Underneath, the cast base of a bench robot is open, for fitting its drive and cables. The opening must be closed against coolant that runs over the table.

Heights are from the table, everything else from the base's centre.
- Opening: 156 mm across.
- Seat: a flat ring facing down at height 9, in a recess 183 across.
- Six M4 threads in the seat, evenly spaced on a 172 circle, the first on the base's long axis.
- A sponge gasket lies in a step of the seat, up to 164 across and 1 deep.
- Nothing may touch the table, screw heads included.
- Pressure: 0.01 MPa from either side.
- IP67; the base is slid about on benches between hires.
- 1,500 a year.

All that is needed is a flat disc, since the gasket has its own step and the plate closes metal to metal outside it. It is 182 mm across, which leaves 0.5 all round in the recess and a 9 mm ring of contact.

The plate is 5 mm of S235. Pressure puts 191 N on the opening, which bends such a disc by about 0.01 mm, so it is much stiffer than sealing asks. It also stands a knock from a bench's edge. Its underside lies 4 mm above the table, and low button heads, 2.2 high, still clear the table by 1.8.

Six 4.5 mm holes match the threads. Laser cutting gives the outline and the holes without tooling. Tumbling takes off the burrs that could cut the gasket, and zinc protects the steel from coolant.

The model, in FreeCAD:

```python
"""Bottom plate, drawn upside down: z = 0 lies against the seat, 9 above the table, and z points down to the table."""

import math
import FreeCAD as App
import Part
from FreeCAD import Vector


def polar(r, angle, about=(0, 0)):
    return about[0] + r * math.cos(math.radians(angle)), about[1] + r * math.sin(math.radians(angle))


def circle_of(count, d, start=0):
    return [polar(d / 2, start + 360 * k / count) for k in range(count)]


CLEAR = {2.5: 2.9, 3: 3.4, 4: 4.5, 5: 5.5, 8: 9}
PLATE_T = 5
BOTTOM_D = 182
BOTTOM_SCREWS = circle_of(6, 172)

plate = Part.makeCylinder(BOTTOM_D / 2, PLATE_T)
holes = [Part.makeCylinder(CLEAR[4] / 2, PLATE_T + 2, Vector(x, y, -1)) for x, y in BOTTOM_SCREWS]

result = plate.cut(holes)
Part.show(result)
```
